Where balls reverse at the end of a linear carriage, a plastic cap forms the outer wall of the turn. This piece forms the inner wall of two turns, one above the other, and passes grease to both.

- Pocket in the cap: half-round, radius 2.3, 10.6 long, closed by the flat steel end of the carriage body.
- Ball paths: half circles of radius 3.75 about the pocket's axis, 3 mm either side of its mid-length; 4 mm balls in a 4.4 mm channel.
- Grease arrives at one end of the pocket, beside the steel face, through a duct 1.6 wide and 1 deep. The two turns should get similar shares, and none may leak over the end.
- Balls pass at 1.25 m/s in both directions, at -10 to +80 °C.
- The piece is pushed in by hand and held only by the pocket and the steel face.
- 400,000 a year.

Balls slide past this wall lightly but constantly, so acetal suits it, and 400,000 a year suits a mould. The piece is a half cylinder of radius 2.2, parted at its flat back so that no flash crosses the ball grooves.

Two ring-shaped grooves of 4.4 section leave a neck of radius 1.55. Their centres lie 3 either side of the middle, as the ball paths do.

The length is 10.6, the same as the pocket: a push fit end to end closes the short cut that grease would take into the nearer turn. Chamfers of 0.3 lead it in.

Grease runs down a groove of radius 0.6 in the flat back, through a 1 mm hole at mid-length, and into a notch across the rim that opens into both turns alike. A second notch, 0.4 deep, hides the stub of the gate.

The model, in build123d:

```python
"""Turn guide. The inner wall of two turns; a notch across its rim feeds grease to both alike."""

from build123d import *

LEAD = 0.3
BALL, ROW_Y, ROW_RISE, RETURN_Y = 4, 9.5, 3, 17
CHANNEL = BALL + 0.4
TURN_R = (RETURN_Y - ROW_Y) / 2
GUIDE_R, FEED, FEED_HOLE = 2.2, 1.2, 1
GUIDE_LENGTH = 10.6  # a push fit end to end in its pocket, so that no grease slips over it into the upper turn
GATE_NOTCH, GATE_DEPTH = 1.8, 0.4  # room for the stub of the guide's gate
STANDING = (Align.CENTER, Align.CENTER, Align.MIN)


def guide_back_hollows():
    """The grease groove, the hole that leads from it to the rim, and the notch for the gate."""
    with BuildPart() as hollows:
        Cylinder(FEED / 2, GUIDE_LENGTH)
        with Locations(Plane.YZ):
            Cylinder(FEED_HOLE / 2, GUIDE_R - FEED / 2, align=STANDING)
        with Locations((0, GUIDE_R, 0)):
            Box(2 * FEED, 2 * GATE_DEPTH, GATE_NOTCH)
    return hollows.part


back = guide_back_hollows()
with BuildPart() as guide:
    Cylinder(GUIDE_R, GUIDE_LENGTH)
    chamfer(guide.edges().filter_by(GeomType.CIRCLE), LEAD)
    with Locations((0, 0, ROW_RISE), (0, 0, -ROW_RISE)):
        Torus(TURN_R, CHANNEL / 2, mode=Mode.SUBTRACT)
    split(bisect_by=Plane.YZ)
    with Locations((GUIDE_R, 0, 0)):
        Box(FEED, FEED, 2 * ROW_RISE, mode=Mode.SUBTRACT)
    add(back, mode=Mode.SUBTRACT)

result = guide.part
```
